This part seals a kitchen grinder's base to a smooth worktop. Its middle is pulled up to make a vacuum while its edge stays pressed down.

Heights are from the lower face of the base's rim:
- The rim is a ring of 56.5 to 59 mm radius. Above it the base's outside stays at about 59 mm radius for 3.5 mm, and the part must stay on there when the grinder is picked up.
- A stiff lifting disc, 31 mm in radius and 3.5 mm thick, lies with its underside 1 mm below the datum when released. It has ten 6 mm holes on a 24 mm radius. An upright blade, 32 × 4.5 mm, rises from its centre.

The disc rises 4.5 mm and pulls with up to 480 N at 80 kPa of vacuum. Expect water, fat and detergent. The whole base must stand on a 150 mm patch. We need 100,000 a year.

The part must bend, seal and spring flat again, so it is natural rubber, pressed straight over the lifting disc. Fat swells natural rubber, so its life is to be tested.

The sealing face is flat and 128 mm across, with the mould's flash at its outer edge. The diaphragm is 3 mm thick. Between the disc's edge and the rim about 25 mm of rubber is free, and a 4.5 mm rise stretches that by under 3 %.

Rubber covers the disc by 2 mm below and 2 mm above, leaving the middle of the top bare round the blade. It also fills the ten holes. If the underside came loose from the disc, 80 kPa over 31 mm radius would pull with 240 N on 283 mm² of rubber plugs, or 0.85 MPa.

A lip rises 3.5 mm round the base. Its inside is moulded at 58.2 to 58.4 mm radius, so it is stretched on to the 59 mm band and grips it.

The part in FreeCAD (millimetres):

```python
"""Pad. Z = 0 is its sealing face, 3 mm below the lower face of the base's rim."""

import FreeCAD as App
import Part
from FreeCAD import Vector

PAD_R, PAD_T, PAD_LIP_Z = 64, 3, 6.5
DISC_R, DISC_T, DISC_COVER, DISC_BARE = 31, 3.5, 2, 19  # the lifter's disc, the rubber round it and the radius left bare on top
BOSS_Z, DISC_TOP = DISC_T + 2 * DISC_COVER, DISC_T + DISC_COVER
DISC_ROOF = [(DISC_R, DISC_TOP - 0.3), (0, DISC_TOP + 0.3), (-DISC_R, DISC_TOP - 0.3)]  # draft from the parting
BAND_R = 59


def turned(points, corners):
    """Revolves an outline of (radius, z) points; corners: {point number: fillet radius}."""
    outline = Part.makePolygon([Vector(r, 0, z) for r, z in [*points, points[0]]])
    solid = Part.Face(outline).revolve(Vector(0, 0, 0), Vector(0, 0, 1), 360)
    for k, radius in corners.items():
        corner = Vector(points[k][0], 0, points[k][1])
        edges = [e for e in solid.Edges if e.isClosed() and e.Vertexes[0].Point.distanceToPoint(corner) < 1e-4]
        solid = solid.makeFillet(radius, edges)
    return solid


def pad_body():
    """A flat diaphragm with a lip that is stretched round the base's band, and a boss for the lifter's disc."""
    return turned([(0, 0), (PAD_R, 0), (PAD_R - 0.5, 3.5), (BAND_R + 1.2, PAD_LIP_Z), (BAND_R - 0.8, PAD_LIP_Z), (BAND_R - 0.6, PAD_T),
                   (DISC_R + 6, PAD_T), (DISC_R + 3, BOSS_Z), (DISC_BARE + 1, BOSS_Z), (DISC_BARE - 1, DISC_COVER + 1), (0, DISC_COVER + 1)], {2: 3, 6: 3, 7: 2})


def lifter_disc():
    # Disc, with holes that key the rubber
    hole = Part.makeCylinder(3, BOSS_Z, Vector(24, 0, 0))
    holes = [hole.rotated(Vector(0, 0, 0), Vector(0, 0, 1), 18 + 36 * i) for i in range(10)]
    section = [(-DISC_R, DISC_COVER), (DISC_R, DISC_COVER), *DISC_ROOF]
    outline = Part.makePolygon([Vector(-DISC_R, y, z) for y, z in [*section, section[0]]])
    disc = Part.Face(outline).extrude(Vector(2 * DISC_R, 0, 0))
    return disc.common(Part.makeCylinder(DISC_R - 0.1, BOSS_Z)).cut(holes)


result = pad_body().cut(lifter_disc())
Part.show(result)
```
